- Bearing for the pivot of hand pruning shears, between an aluminium lever and a steel bolt that turns in it.
- Heights are from the floor of a 15.5 mm counterbore, 2 mm deep, in the lever's back.
- The lever has an 11.00 mm hole from 0 to 4.7 mm.
- A steel blade with an 11.06 mm bore lies on the lever from 4.7 to 7.5 mm, and must be centred by this part.
- The opposite lever begins at 7.8 mm and must not be touched.
- The bolt's journal is 7.95 mm; it should run with 0.03 to 0.08 mm of clearance. Its 15 mm head pulls against this part from the back, inside the counterbore.
- Worst side load 2.9 kN, swinging through 40 degrees, with grit and little grease.
- 50,000 a year.

Grit between a steel bolt and aluminium would soon wear the lever, so the bush is C45, turned, hardened and ground. Over its 8.4 mm length, 2.9 kN on an 8 mm bore is a mean pressure of 43 MPa.

The outside is 11.03 mm: 0.03 mm tight in the lever and 0.03 mm loose in the blade. It reaches 7.2 mm, far enough to centre the blade and 0.6 mm short of the opposite lever. The bore is made 8.01 mm because pressing closes it to about 8.00, which leaves 0.05 mm for the journal.

A 15 mm flange, 1.2 mm thick, stops the press at the right depth and gives the bolt's head a hard face to turn on. Where the flange meets the barrel, an undercut 0.9 mm wide lets the grinding wheel run out. A 0.4 mm chamfer leads the bush into its hole.

CAD program (FreeCAD, mm):

```python
"""Bush. Flanged, with an undercut for the grinding wheel."""

import FreeCAD as App
import Part
from FreeCAD import Vector

BUSH_D = 11.03
BUSH_L = 7.2
BUSH_BORE = 8.01  # pressing closes it to 8
BUSH_LEAD, UNDERCUT_D, UNDERCUT_W = 0.4, 10.8, 0.9
FLANGE_D = 15
FLANGE_T = 1.2

flange = Part.makeCylinder(FLANGE_D / 2, FLANGE_T, Vector(0, 0, -FLANGE_T))
undercut = Part.makeCylinder(UNDERCUT_D / 2, UNDERCUT_W)
body = Part.makeCylinder(
    BUSH_D / 2, BUSH_L - UNDERCUT_W - BUSH_LEAD, Vector(0, 0, UNDERCUT_W)
)
lead = Part.makeCone(
    BUSH_D / 2, BUSH_D / 2 - BUSH_LEAD, BUSH_LEAD, Vector(0, 0, BUSH_L - BUSH_LEAD)
)
bore = Part.makeCylinder(
    BUSH_BORE / 2, FLANGE_T + BUSH_L + 2, Vector(0, 0, -FLANGE_T - 1)
)

result = flange.multiFuse([undercut, body, lead]).cut(bore).removeSplitter()
Part.show(result)
```
